A folding drone arm is locked by an over-centre clasp. We need the pivot pin for it; one design serves both ends of the clasp's link, so eight go into each aircraft and 160,000 into a year.

The link is a channel with two cheeks 1.52 mm thick and 16.4 mm apart, 19.44 mm over the outside. Between the cheeks sits either a fixed lug or the hand lever, each 16 mm wide. All holes are 4.00 mm.

The clasp pulls 1.6 kN when shut and an estimated 2.4 kN as the lever passes dead centre. The pin must let link and lever swing by hand, up to 78°, and must not work out under vibration. It is fitted from one side and has to be removable for service. Pesticide mist and water reach it every day.

At dead centre the 2.4 kN is shared by two shear planes. A 3.95 mm shank has 12.3 mm² in each, so the shear stress is 2,400 / (2 × 12.3) = 98 MPa, which 304 stainless carries. Bending is what it may not carry. If the pull spreads evenly over the 16 mm lug, the moment is 1,200 × (0.76 + 0.2 + 4) = 5,950 N·mm, and on the shank's 6.05 mm³ that makes 984 MPa. Borne wholly at the lug's edges it would still be 190 MPa, and soft 304 yields at about 210 MPa. A bent pin slackens the clasp, so the pin is made not in 304 but in 17-4PH stainless, hardened to H1025, which yields at 1,000 MPa. That steel resists the spray about as well as 304. The harder H900 temper won't do: under the clasp's steady pull, chlorides in the spray could crack it. The 0.05 mm of play in the 4.00 mm holes lets the parts turn by hand.

A head 7 mm across and 1.5 mm thick stops the pin on one side. On the other, a groove 3.2 mm in diameter and 0.65 mm wide takes a standard DIN 6799 clip, which comes off for service. The groove starts 19.6 mm under the head, leaving 0.16 mm of play over the link. It lies outside the cheeks, so the reduced section carries no shear.

The shank is 22 mm long, which leaves 1.75 mm of metal beyond the groove. At 160,000 a year the pin is cold-headed and its groove rolled, with no turning, then hardened and passivated. The note at the head of the model names the steel, its temper and these steps.

The model, in build123d:

```python
"""Clasp pin: 17-4PH stainless, cold-headed, its groove rolled, then hardened to H1025 and passivated."""

import math
from build123d import *

PIN_D = 3.95
PIN_GRIP = 19.6
PIN_L = 22
ADD = Mode.ADD
CUT = Mode.SUBTRACT
UP = (0, 0, 1)


def tan(degrees):
    return math.tan(math.radians(degrees))


def outline(points, radius=0):
    with BuildSketch() as sketch:
        Polygon(*points, align=None)
        if radius:
            fillet(sketch.vertices(), radius)
    return sketch.sketch


def corners(x0, x1, y0, y1):
    return [(x0, y0), (x1, y0), (x1, y1), (x0, y1)]


def posts(spots, diameter, start, end, draft=0, mode=ADD, plane=Plane.XY):
    """Round bosses or cored holes between two levels of a plane, narrowing by the draft."""
    radius, length = diameter / 2, abs(end - start)
    feet = [Plane(plane.from_local_coords((x, y, start)), z_dir=plane.z_dir * (end - start)) for x, y in spots]
    add([Solid.make_cone(radius, radius - length * tan(draft), length, foot) if draft else Solid.make_cylinder(radius, length, foot) for foot in feet], mode=mode)


def post(diameter, start, end, draft=0, mode=ADD, plane=Plane.XY):
    posts([(0, 0)], diameter, start, end, draft, mode, plane)


def turned(profile, mode=ADD, x=0):
    """Revolves a profile of radius and height about an upright axis."""
    revolve(Pos(x, 0, 0) * (Plane.XZ * outline(profile)), Axis((x, 0, 0), UP), mode=mode)


with BuildPart() as part:
    post(7, 0, 1.5)
    post(PIN_D, 0, -PIN_L)
    turned(corners(1.6, PIN_D, -PIN_GRIP - 0.65, -PIN_GRIP), CUT)  # groove for DIN 6799 3.2

result = part.part
```
